- The innermost of three concentric shafts in a robot's forearm. It drives the tool's rotation from a belt at the elbow.
- Datum: the point in the wrist where the axes of its mitre gears cross.
- Mitre gear: 8 mm bore, held by an M3 set screw at 14.3 mm. Nothing may come nearer the datum than 7 mm.
- Belt pulley: 8 mm bore, held by an M4 set screw at 930.4; its toothed rim is centred at 937.7.
- Four ball bearings of 8 mm bore between them, about 301 mm apart, with loose spacers on the shaft. They sit in the middle shaft, a steel tube that runs inside the outer one; the inner two are in rubber bushes.
- Up to 6,200 rpm, 0.3 N·m, both directions.
- Twist should cost the tool under 0.02° after an 80:1 reducer.
- 300 needed a year.

Whirl is the first question for a shaft this slender. Over a free 301 mm span, an 8 mm steel bar whirls at about 10,600 rpm, or roughly 10,000 with the spacers' mass. But its bearings stand in a tube that bends too, and the three shafts whirl together first at 8,000 to 9,100 rpm, with soft or stiff bearings. That is still clear of 6,200, by 29% at the least.

Stress hardly matters: 0.3 N·m gives 3 MPa. Twist over 916 mm is about 0.5°, which is 0.006° at the tool after the reducer.

So I buy hardened, ground 8 mm shafting, straight and ready for bearings, and only turn it to length and grind two flats.

- It is 933 mm long, from 8 mm off the datum to the outer face of the pulley's teeth.
- Two flats, 5 mm long and 0.5 deep, lie under the set screws. They give the screws a seat, and keep their marks below the diameter over which bearings and gear must slide.
- Both ends have 0.4 mm chamfers for fitting.

The part in FreeCAD (millimetres):

```python
"""J6 shaft, which turns the tool. It lies along z, which points toward the wrist; the brief's datum is at z = 915 (FORE_L)."""

import FreeCAD as App
import Part
from FreeCAD import Vector

FORE_L = 915
FORE_REAR = -24
MOTOR_PLATE_T = 8
SHAFT_D = 8
SHAFT_END = 8
FLAT_DEPTH = 0.5
MITRE_SCREW_Z = 14.3


def pin(d, start, end, chamfer=0.4):
    r = d / 2
    points = [
        (0, start),
        (r - chamfer, start),
        (r, start + chamfer),
        (r, end - chamfer),
        (r - chamfer, end),
        (0, end),
        (0, start),
    ]
    face = Part.Face(Part.makePolygon([Vector(x, 0, z) for x, z in points]))
    return face.revolve(Vector(0, 0, 0), Vector(0, 0, 1), 360)


def shaft(piece, flats=()):
    """A turned piece with flats of (diameter, height, length)."""
    for d, z, length in flats:
        corner = Vector(d / 2 - FLAT_DEPTH, -d / 2, z - length / 2)
        piece = piece.cut(Part.makeBox(1, d, length, corner))
    return piece


# An HTD 3M belt and its pulleys, whose origins lie in the plane of the belt, with their hubs down.
NARROW_FACE = 6.6
NARROW_SCREW_Z = -7.3
J6_BELT_REACH = 14.3
SLIDE_T = 5
REAR_PLATE_X = FORE_REAR - MOTOR_PLATE_T
REAR_MOTOR_X = REAR_PLATE_X - SLIDE_T
J6_BELT_X = REAR_MOTOR_X + J6_BELT_REACH
J6_SHAFT_PIN = pin(SHAFT_D, J6_BELT_X - NARROW_FACE / 2, FORE_L - SHAFT_END)
J6_SHAFT_FLATS = [(SHAFT_D, J6_BELT_X - NARROW_SCREW_Z, 5), (SHAFT_D, FORE_L - MITRE_SCREW_Z, 5)]

result = shaft(J6_SHAFT_PIN, flats=J6_SHAFT_FLATS)
Part.show(result)
```
